Rain must not get under the plastic cover that protects a drone's flight electronics. The cover stands on a flat painted deck with an octagonal rim, 332 mm across its flats and 22 mm wide. Four round stops, 9 mm across, reach down from the middle of the rim at 155 mm from the centre, 90° apart. They rest on the deck and keep the rim 2 mm above it. One M4 screw passes through each stop, so neighbouring screws are 219 mm apart, and the thin printed rim between them can press only lightly. The seal sees sun, frost and 35 °C, and the cover comes off for service. 40 aircraft a year need one each.

The screws are far apart and the rim is soft, so the seal must close under little force. Solid rubber would bow the rim between the screws. Closed-cell EPDM foam gives way easily, does not soak up water and stands sun and frost.

I start with 3 mm of foam, which the stops let down to 2 mm. A third of squeeze takes up small waves in deck and rim, and it is the same however hard the screws are turned.

The gasket covers the rim's full 22 mm, in one closed octagon without joints that could leak. Four holes of 9.5 mm pass the stops with 0.25 mm to spare all round, so no foam is caught under them. It is cut flat from sheet; 40 pieces a year would not pay for a moulded profile.

CAD program (CadQuery, mm):

```python
"""Cover gasket."""

import math
import cadquery as cq

COVER_AF = 332
GASKET_W = 22
COVER_SCREW_R = 155
GASKET_FREE, COVER_STOP = 3, 9  # the foam is squeezed until four stops round the screws meet the deck


def polar(r, angle):
    return r * math.cos(math.radians(angle)), r * math.sin(math.radians(angle))


COVER_SCREWS = [polar(COVER_SCREW_R, 45 + 90 * n) for n in range(4)]


def octagon(flats):
    r = flats / 2 / math.cos(math.radians(22.5))
    return [polar(r, 22.5 + 45 * n) for n in range(8)]


gasket = (
    cq.Workplane("XY")
    .polyline(octagon(COVER_AF))
    .close()
    .polyline(octagon(COVER_AF - 2 * GASKET_W))
    .close()
    .pushPoints(COVER_SCREWS)
    .circle(COVER_STOP / 2 + 0.25)
    .extrude(GASKET_FREE)
)

result = gasket
```
